The keyway in a door handle needs a cover that swings aside in its own plane and stays where it is left.
Datum: the pivot's axis, on top of the handle's deck.
- The deck is 2.2 mm thick. It has a 6.2 mm pivot hole and an arc slot, 5.1 mm wide at 11.5 mm radius, that runs from straight up to 90 degrees right.
- The keyway is 17 mm across, centred 36 mm up. It must be covered when shut and bare at 90 degrees.
- The handle is 34 mm wide and ends 27 mm below the pivot. Its face is an arc of 800 mm radius, whose top is 110 mm up and 14.3 mm above the deck. The cover continues that face.
- The lever's tip and the housing keep clear of a 52 mm radius round the pivot.
- Outdoors, gloved hands, 8,000 a year.

The cover must match the handle's face and carry its own pivot, so it is moulded in PA6-GF30 with a 2.5 mm skin. Its upper end is an arc of just under 52 mm radius about the pivot, which lets it turn past the lever's tip. Swung to 90 degrees, its edge lies 17 mm above the pivot and the keyway starts at 27.5 mm, so the key has room.

A 6 mm peg passes through the deck and ends 1.6 mm below it. A 2 mm O-ring sits there, held by a washer and a screw into the peg. It is squeezed by a fifth, and its friction holds the cover at any angle. The peg's end has an 18 degree lead-in, so the ring slips on without being cut.

A 5 mm stud, braced by a rib, runs in the arc slot and stops the cover at both ends. The lower end is under 4 mm high, so it is left solid.

CAD program (build123d, mm):

```python
"""Key cover. Swings aside to bare the key insert.

y is up and z points out of the handle's face. The brief's datum, the pivot on top of the deck, is at (0, -110, 10.2).
"""

from math import radians, tan
from build123d import *

DRAFT = 1
COVER_SCREW = (2.9, 8)
COVER_PILOT = 2.3
HANDLE_Y = -3.5
HANDLE_WIDTH = 34
HANDLE_LENGTH = 267
CREST, BOW_R = 24.5, 800
LEVER_END = -58
SKIN = 2.5
SKIN_R = SKIN / 2  # inside corners
DECK_UNDER, DECK_TOP = 8, 10.2
COVER_Y = -110
PEG_D = 6
STUD_R = 11.5
STUD_D = 5
PEG_Z = DECK_UNDER - 1.6
LEAD_IN, LEAD_ANGLE, LEAD_R = 0.8, 18, 0.2  # the peg's lead-in ends under the middle of the ring
COVER_R = LEVER_END - COVER_Y


def prism(length, width, height, corner=0, at=(0, 0, 0), draft=DRAFT):
    """A block that stands on `at`, or hangs from it if its height is negative, and narrows by the draft."""
    with BuildPart() as block:
        with BuildSketch():
            if not corner:
                Rectangle(length, width)
            elif 2 * corner == length == width:
                Circle(corner)
            elif 2 * corner == width:
                SlotOverall(length, width)
            else:
                RectangleRounded(length, width, corner)
        extrude(amount=abs(height), taper=draft)
    return Pos(at) * Rot(180 * (height < 0), 0, 0) * block.part


def post(d, height, at=(0, 0, 0), draft=DRAFT):
    return prism(d, d, height, d / 2, at, draft)


def turned(*profile):
    """A solid about z, from its outline (radius, z)."""
    with BuildPart() as solid:
        with BuildSketch(Plane.XZ):
            Polygon((0, profile[0][1]), *profile, (0, profile[-1][1]), align=None)
        revolve(axis=Axis.Z)
    return solid.part


def bow(inset):
    """What lies under the bowed face of the handle."""
    with BuildPart() as drum:
        with Locations(Pos(0, 0, CREST - BOW_R) * Rot(0, 90, 0)):
            Cylinder(BOW_R - inset, 2 * HANDLE_WIDTH)
    return drum.part


def handle_body(inset):
    """The outer shape that housing and key cover share, or the room in it."""
    with BuildPart() as body:
        add(prism(HANDLE_WIDTH - 2 * inset, HANDLE_LENGTH - 2 * inset, CREST + 1, max(4 - inset, 2), (0, HANDLE_Y, 0)))
        add(bow(inset), mode=Mode.INTERSECT)
        fillet(body.faces().sort_by(Axis.Z)[-1].edges(), max(3 - inset, SKIN_R))
    return body.part


def peg():
    """The key cover's pivot; the O-ring goes on over a lead-in with rounded edges (ISO 3601-2)."""
    radius = PEG_D / 2
    with BuildPart() as pivot:
        add(turned((radius - LEAD_IN * tan(radians(LEAD_ANGLE)), PEG_Z), (radius, PEG_Z + LEAD_IN), (radius, DECK_TOP)))
        fillet(pivot.edges().filter_by(GeomType.CIRCLE).sort_by(Axis.Z)[:2], LEAD_R)
    return pivot.part


with BuildPart() as cover:
    add(handle_body(0))
    add(post(2 * COVER_R - 0.3, CREST, (0, COVER_Y, DECK_TOP), 0.6), mode=Mode.INTERSECT)
    with BuildPart(mode=Mode.SUBTRACT):
        add(handle_body(SKIN))
        add(post(2 * (COVER_R - SKIN), CREST, (0, COVER_Y, DECK_TOP)), mode=Mode.INTERSECT)
        add(prism(HANDLE_WIDTH, 40, CREST, 0, (0, COVER_Y - 39, 0)), mode=Mode.SUBTRACT)
    with Locations((0, COVER_Y)):
        add(post(PEG_D + 2.5, -5, (0, 0, DECK_TOP + 5)))
        add(peg())
        add(post(COVER_PILOT, COVER_SCREW[1], (0, 0, PEG_Z), 0), mode=Mode.SUBTRACT)
    with Locations((0, COVER_Y + STUD_R, DECK_TOP + 6.3)):  # the stop stud, braced by a rib
        add(post(STUD_D + 0.1, -8.2, draft=0.6))
        add(prism(HANDLE_WIDTH - 4, 1.8, -6))

result = cover.part
```
